A scan head and camera of about 6 kg hang from this wall of a laser housing, 87 mm in front of it, and a hand may add 200 N there, 221 mm left of the wall's middle, yet the beam must stay square to the head. Taking the middle of the wall's foot as datum, x across and z up, the beam passes at x 9, z 88, where a 30 mm locating tube enters 6 mm from the front; four M5 head bolts lie 22 mm to each side and 18 mm above and below it, and a pointer with M3 screws 20 mm above and below sits behind. M5 screws rise from the floor at x -50, 0 and 50, a cover 177 mm wide inside lies on top at z 114.5 with M4 screws at x ±65, and two grommets need a 14 mm hole at -47, 79 and a 22 mm hole at -70, 20; yearly need: 200.

Squareness decides the process. If the foot of a 12 mm wall were out by 0.1 mm across its thickness, the head would tilt by half a degree. So the wall is milled from 6061-T6, with its front face, its foot and the tube's seat cut in one clamping.

Weight and hand give 259 N x 0.087 m = 23 N m. The three M5 screws in the foot sit only 6 mm from the front edge, so each would pull with about 1.3 kN if they took it alone. The hand's side lever adds less than 0.2 kN. An M5 bears that, and 12 mm leaves 3.5 mm of metal on each side of the thread.

The seat is 30 mm wide and 6 mm deep, with a 20 mm bore behind it for the beam. The wall is 176 mm wide, 0.5 mm clear of the cover at each side, and its top corners are rounded by 2 mm to pass the cover's bends. It is anodised.

The part in CadQuery (millimetres):

```python
"""Laser front."""

import cadquery as cq

SIDES = (-1, 1)
CORNERS = [(i, j) for i in SIDES for j in SIDES]
PITCH = {3: 0.5, 4: 0.7, 5: 0.8, 6: 1, 8: 1.25, 12: 1.75}
CLEARANCE = {3: 3.4, 4: 4.5, 5: 5.5, 6: 6.6, 8: 9}
LEAD_IN = 0.5  # chamfer at the mouth of every seat
SHEET = 1.5
BEAM_X = -91  # where the laser comes down on the belt
LASER_X, LASER_W, LASER_H, LASER_FLOOR, LASER_END = -86, 180, 131, 15, 12
LASER_IN, COVER_PLAY = LASER_W - 2 * SHEET, 1  # the end plates leave the cover room for its bends and its powder
POINTER_SCREW = 20
BOLT_X = 22
BOLT_Z = 18
BEAM_TUBE_D, BEAM_TUBE_IN, BEAM_HOLE = 30, 6, 20
LEAD_HOLE = 14
CAMERA_LEAD, CAMERA_HOLE = (-70, 35), 22  # passes a USB-A plug, 16 x 8
MIRROR_Z = 29
MIRROR_GAP = 14
HEAD_LEAD = (-42, 20)

AXIS_X, AXIS_Z = BEAM_X + MIRROR_GAP - LASER_X, 103  # the beam in the housing

# Places on the plate's front, as (x, z) from the middle of its foot
BEAM_AT = (AXIS_X, AXIS_Z - LASER_FLOOR)
HEAD_LEAD_AT = (BEAM_X + HEAD_LEAD[0] - LASER_X, BEAM_AT[1] - MIRROR_Z + HEAD_LEAD[1])
CAMERA_LEAD_AT = (CAMERA_LEAD[0], CAMERA_LEAD[1] - LASER_FLOOR)
HEAD_BOLTS_AT = [(BEAM_AT[0] + i * BOLT_X, BEAM_AT[1] + j * BOLT_Z) for i, j in CORNERS]


def tap(d, length):
    """Tapped hole, down from the origin: blind, with room under the screw's tip and the drill's point."""
    r, pitch = d / 2, PITCH[d]
    core, thread = round(d - pitch + 0.001, 1) / 2, length + 1.5 * pitch
    return (
        cq.Workplane("XZ")
        .polyline([
            (0, 0), (r, 0), (r, -thread), (core, -thread),
            (core, -thread - 3 * pitch), (0, -thread - 3 * pitch - 0.6 * core),
        ])
        .close()
        .revolve(360, (0, 0), (0, 1))
    )


front = cq.Workplane("XZ", origin=(0, -LASER_END / 2, 0))

plate = (
    cq.Workplane("XY")
    .box(LASER_IN - COVER_PLAY, LASER_END, LASER_H - SHEET - LASER_FLOOR, centered=(True, True, False))
    .edges("|Y and >Z")
    .fillet(SHEET + 0.5)
)

# Beam tube seat, with its lead-in
plate = (
    plate.copyWorkplane(front)
    .pushPoints([BEAM_AT])
    .cboreHole(BEAM_HOLE, BEAM_TUBE_D, BEAM_TUBE_IN)
    .faces("<Y")
    .edges(cq.selectors.RadiusNthSelector(-1))
    .chamfer(LEAD_IN)
)

# Leads and head bolts
plate = plate.copyWorkplane(front).pushPoints([HEAD_LEAD_AT]).hole(LEAD_HOLE)
plate = plate.copyWorkplane(front).pushPoints([CAMERA_LEAD_AT]).hole(CAMERA_HOLE)
plate = plate.copyWorkplane(front).pushPoints(HEAD_BOLTS_AT).hole(CLEARANCE[5])

# Laser end screws, from below the floor
end_screw = tap(5, 30).rotate((0, 0, 0), (1, 0, 0), 180)
for x in (-50, 0, 50):
    plate = plate.cut(end_screw.translate((x, 0, -LASER_FLOOR)))

# Cover screws, from above
cover_screw = tap(4, 8)
for i in SIDES:
    plate = plate.cut(cover_screw.translate((i * 65, 0, LASER_H - LASER_FLOOR)))

# Pointer screws, from the back
pointer_screw = tap(3, 10).rotate((0, 0, 0), (1, 0, 0), -90)
for j in SIDES:
    plate = plate.cut(pointer_screw.translate((BEAM_AT[0], LASER_END / 2 + 4, BEAM_AT[1] + j * POINTER_SCREW)))

result = plate
```
